Design the carrier for the electronics in the robot's right pod: 5 kg, with two motor controllers cooled through their bases.

Datum is the pod's middle, x outboard, y rearward. It rests on two cross tubes at y = ±540, on M6 nuts at x = 0 and ±110, and along both long edges on the pod's side rails, which are 30 mm wide about x = ±172, with their tops level with the nuts. Room is 377 mm across; steering units begin at y = ±580. The hood sets 20 N on its outboard edge, 22 mm above the nuts, at y = ±150, and more when leaned on.

Screw patterns (x × y) and centres: controllers 158 × 80 at (0, ±385); computer 178 × 90 at (−10, 175); junction board 34 × 118 at (−45, −215); router 86 × 0 at (65, −40); satellite receiver 68 × 0 at (−80, −60); inertial unit 0 × 52 at (−10, −40); fuse block 0 × 112 at (70, −240); charge fuse 0 × 72 at (74, 62). Cables come up at (132, 318) and (−105, 290). It goes in with its units on. Ten a year.

In place the side rails carry both long edges, and even a flat 2 mm sheet would sag only about 0.4 mm between them. Carrying it in with its units on decides the shape. Held near its ends, 1,080 mm apart, a flat sheet would sag about 47 mm under 5 kg. With both long edges folded up 22 mm it sags about 1 mm, and the outboard lip is at just the height where the hood wants its seat. That lip stands over the rail, so it does not sink when the hood is leaned on.

The material is 5052 aluminium, left bare: it spreads the controllers' heat, and there is no paint between their bases and the plate. It measures 368 × 1,104 mm, which clears the hood and the steering units.

Everything else is holes in the one laser cut. Units screw into M4 clinch nuts in 5.4 mm holes, so they come off from above without a spanner below. The board stands on pressed-in posts. Two 32 mm holes take grommets for the cables, and pairs of slots along both edges hold cable ties. The six fixing holes are 7.5 mm for M6, to suit a welded frame.

The part in FreeCAD (millimetres):

```python
"""Right equipment plate."""

import FreeCAD as App
import Part
from FreeCAD import Vector

POD_W = 380
SKIN, SKIN_R = 2, 2  # aluminium sheet and its inside bend radius
COVER_T = 1.5  # hoods, inner panels and leg covers
WIDE_HOLE = 7.5  # for M6 in covers that meet a weldment
CLINCH = {4: (5.4, 7.9, 2), 6: (8.7, 11, 4)}  # hole, body, height
RIVET_FLANGE = 1.5
STANDOFF_D = 4.2
GROMMET_HOLE = 32
TUBE_W = 30
FRAME_X = POD_W / 2 - COVER_T - RIVET_FLANGE
CROSS_Y = 540
SHELF_LIP = 22
CONTROLLER_Y = 385
BOARD_HOLES = (88, 84)
BOARD_AT = (-62, -20)
JUNCTION_HOLES = (34, 118)
JUNCTION_AT = (-45, -215)
POWER_X, CONTROL_X = 143, -143
GROMMETS = [(132, 318), (-105, 290)]  # power, CAN
TIE_SLOT, TIE_BRIDGE = (9, 4), 13
POWER_TIES = (-460, -315, -170, -80, 20, 120, 230, 460)
CONTROL_TIES = (-510, -395, -275, -130, 0, 120, 220, 365, 510)
CORNER_TIE = (52, 505)
CHOPPER_TIES = [(8, -130), (8, 10)]


def grid(w, h, nx=2, ny=2):
    """Points of a centred pattern, w and h apart."""
    return [((i - (nx - 1) / 2) * w, (j - (ny - 1) / 2) * h) for i in range(nx) for j in range(ny)]


def shifted(points, by):
    return [(x + by[0], y + by[1]) for x, y in points]


LEFT, RIGHT, FRONT, REAR = -1, 1, -1, 1
SIDES = (LEFT, RIGHT)
CORNERS = [(side, end) for side in SIDES for end in (FRONT, REAR)]
SHELF_SCREW_X = (-110, 0, 110)
BOARD_POSTS = grid(*BOARD_HOLES, 2, 3)
JUNCTION_POSTS = grid(*JUNCTION_HOLES)
POSTS = {LEFT: shifted(BOARD_POSTS, (-BOARD_AT[0], BOARD_AT[1])), RIGHT: shifted(JUNCTION_POSTS, JUNCTION_AT)}
UNITS = {
    "Motor controller": ((146, 110, 34), grid(158, 80), [(side, 0, end * CONTROLLER_Y) for side, end in CORNERS]),
    "Fuse block": ((60, 100, 20), grid(0, 112, 1), [(side, 70, -240) for side in SIDES]),
    "Bridge fuse": ((60, 24, 20), grid(72, 0, 2, 1), [(LEFT, 86, -125)]),
    "Contactor": ((54, 56, 56), grid(0, 68, 1), [(LEFT, 70, -30)]),
    "Auxiliary fuse": ((24, 60, 20), grid(0, 72, 1), [(LEFT, 70, 65)]),
    "Charge fuse": ((24, 60, 20), grid(0, 72, 1), [(RIGHT, 74, 62)]),
    "Converter": ((74, 76, 32), grid(0, 88, 1), [(LEFT, 60, 175)]),
    "Brake chopper": ((80, 110, 60), grid(56, 122), [(LEFT, -72, 190)]),
    "Radio receiver": ((60, 86, 35), grid(0, 98, 1), [(LEFT, -40, -215)]),
    "Computer": ((166, 130, 55), grid(178, 90), [(RIGHT, -10, 175)]),
    "Satellite receiver": ((56, 80, 25), grid(68, 0, 2, 1), [(RIGHT, -80, -60)]),
    "Inertial unit": ((36, 40, 22), grid(0, 52, 1), [(RIGHT, -10, -40)]),
    "Router": ((74, 70, 25), grid(86, 0, 2, 1), [(RIGHT, 65, -40)]),
}


def bend_edges(shape, x, z):
    """The two long edges at -x and x, at height z."""
    return [e for e in shape.Edges if abs(abs(e.CenterOfMass.x) - x) < 1e-3 and abs(e.CenterOfMass.z - z) < 1e-3]


def discs(points, d):
    return [Part.makeCylinder(d / 2, SKIN, Vector(x, y, 0)) for x, y in points]


def slots(points, length, width):
    """Slots along y."""
    r, h = width / 2, (length - width) / 2
    outline = [
        Part.LineSegment(Vector(r, -h, 0), Vector(r, h, 0)),
        Part.Arc(Vector(r, h, 0), Vector(0, h + r, 0), Vector(-r, h, 0)),
        Part.LineSegment(Vector(-r, h, 0), Vector(-r, -h, 0)),
        Part.Arc(Vector(-r, -h, 0), Vector(0, -h - r, 0), Vector(r, -h, 0)),
    ]
    slot = Part.Face(Part.Wire([c.toShape() for c in outline])).extrude(Vector(0, 0, SKIN))
    return [slot.translated(Vector(x, y, 0)) for x, y in points]


def tie_bridges(points):
    """Two slots for a cable tie at each point."""
    return slots([p for tie in points for p in shifted(grid(TIE_BRIDGE, 0, 2, 1), tie)], *TIE_SLOT)


def unit_holes(side):
    """The screw holes of all units on one equipment plate, with x toward the right."""
    return [p for _, holes, copies in UNITS.values() for s, x, y in copies if s == side for p in shifted(holes, (side * x, y))]


side = RIGHT

x = FRAME_X - 3
end_y = CROSS_Y + TUBE_W / 2 - 3
ties = [(side * POWER_X, y) for y in POWER_TIES] + [(side * CONTROL_X, y) for y in CONTROL_TIES] + grid(CORNER_TIE[0], 2 * CORNER_TIE[1], 3)
ties += [(side * u, y) for u, y in CHOPPER_TIES if side == LEFT]

inner_x = x - SKIN
section = [
    (-x, SHELF_LIP), (-x, 0), (x, 0), (x, SHELF_LIP),
    (inner_x, SHELF_LIP), (inner_x, SKIN), (-inner_x, SKIN), (-inner_x, SHELF_LIP),
]
outline = Part.makePolygon([Vector(u, -end_y, z) for u, z in section + section[:1]])
plate = Part.Face(outline).extrude(Vector(0, 2 * end_y, 0))
plate = plate.makeFillet(SKIN_R, bend_edges(plate, inner_x, SKIN))
plate = plate.makeFillet(SKIN_R + SKIN, bend_edges(plate, x, 0))

holes = discs([(u, end * CROSS_Y) for u in SHELF_SCREW_X for end in (FRONT, REAR)], WIDE_HOLE)
holes += discs(unit_holes(side), CLINCH[4][0])
holes += discs([(side * u, y) for u, y in GROMMETS], GROMMET_HOLE)
holes += tie_bridges(ties)
holes += discs(POSTS[side], STANDOFF_D)

result = plate.cut(holes)
Part.show(result)
```
